Please design the piece that joins the moving tip of a gauge's pressure tube to the lever of its gear sector. As the pressure changes, it turns about 5° on the tip and 28° on the lever, and any slack shows on the dial.

Each end rides on a shoulder screw 3.45 mm in diameter. The two are parallel and 21.3 mm apart at rest. Between the seat and the 5 mm screw head there is 1.0 mm of shoulder, and the piece must stay free there.

In use the pull is slight. When the pointer is held at its overload stop and the tube pushes on, it reaches about 12 N. The inside of the case is dry and closed, at -10 to 50 °C. We make 2,000 gauges a year with one in each.

A flat strip with two eyes does this job. I cut it by laser from 304 sheet, which suits 2,000 a year without a stamping die, and ream the eyes, since a laser-cut hole is too rough for a pivot.

The sheet is 0.8 mm thick, which leaves 0.2 mm of end play on the 1.0 mm shoulders. The eyes are 3.5 mm, so each has 0.05 mm of play on its screw, and their centres are 21.3 mm apart.

A width of 6 mm with round ends leaves 1.25 mm beside each eye. The weakest section is 2 × 1.25 × 0.8 = 2 mm², so 12 N gives 6 MPa. Strength isn't the limit; the width is there for handling and reaming. The edges are tumbled so that no burr rubs on the screw heads.

The model, in FreeCAD:

```python
"""Link."""

from math import cos, dist, radians, sin
import FreeCAD as App
import Part
from FreeCAD import Vector

TUBE_R = 34
TUBE_ARC = 245
TUBE_X = -7
MODULE = 0.3
PINION_TEETH = 16
WHEEL_TEETH = 154
SECTOR_ANGLE = -30
TAIL_ANGLE = 215
TAIL_R = 7.9
LINK_T = 0.8
LINK_W = 6
LINK_HOLE = 3.5
CAP_REACH = 8


def around(r, angle, about=(0, 0)):
    return about[0] + r * cos(radians(angle)), about[1] + r * sin(radians(angle))


TIP_ANGLE = 270 - TUBE_ARC
TUBE_TIP = around(TUBE_R, TIP_ANGLE, (TUBE_X, 0))
SECTOR_AT = around(MODULE * (PINION_TEETH + WHEEL_TEETH) / 2, SECTOR_ANGLE)
SECTOR_REST = SECTOR_ANGLE + 180 - 6 * 360 / WHEEL_TEETH
LINK_TOP, LINK_FOOT = around(CAP_REACH, TIP_ANGLE - 90, TUBE_TIP), around(TAIL_R, SECTOR_REST + TAIL_ANGLE, SECTOR_AT)
LINK_L = dist(LINK_TOP, LINK_FOOT)

r = LINK_W / 2
outline = Part.Wire([
    Part.LineSegment(Vector(0, -r, 0), Vector(LINK_L, -r, 0)).toShape(),
    Part.Arc(Vector(LINK_L, -r, 0), Vector(LINK_L + r, 0, 0), Vector(LINK_L, r, 0)).toShape(),
    Part.LineSegment(Vector(LINK_L, r, 0), Vector(0, r, 0)).toShape(),
    Part.Arc(Vector(0, r, 0), Vector(-r, 0, 0), Vector(0, -r, 0)).toShape(),
])
link = Part.Face(outline).extrude(Vector(0, 0, LINK_T))
for x in (0, LINK_L):
    link = link.cut(Part.makeCylinder(LINK_HOLE / 2, LINK_T + 2, Vector(x, 0, -1)))

result = link
Part.show(result)
```
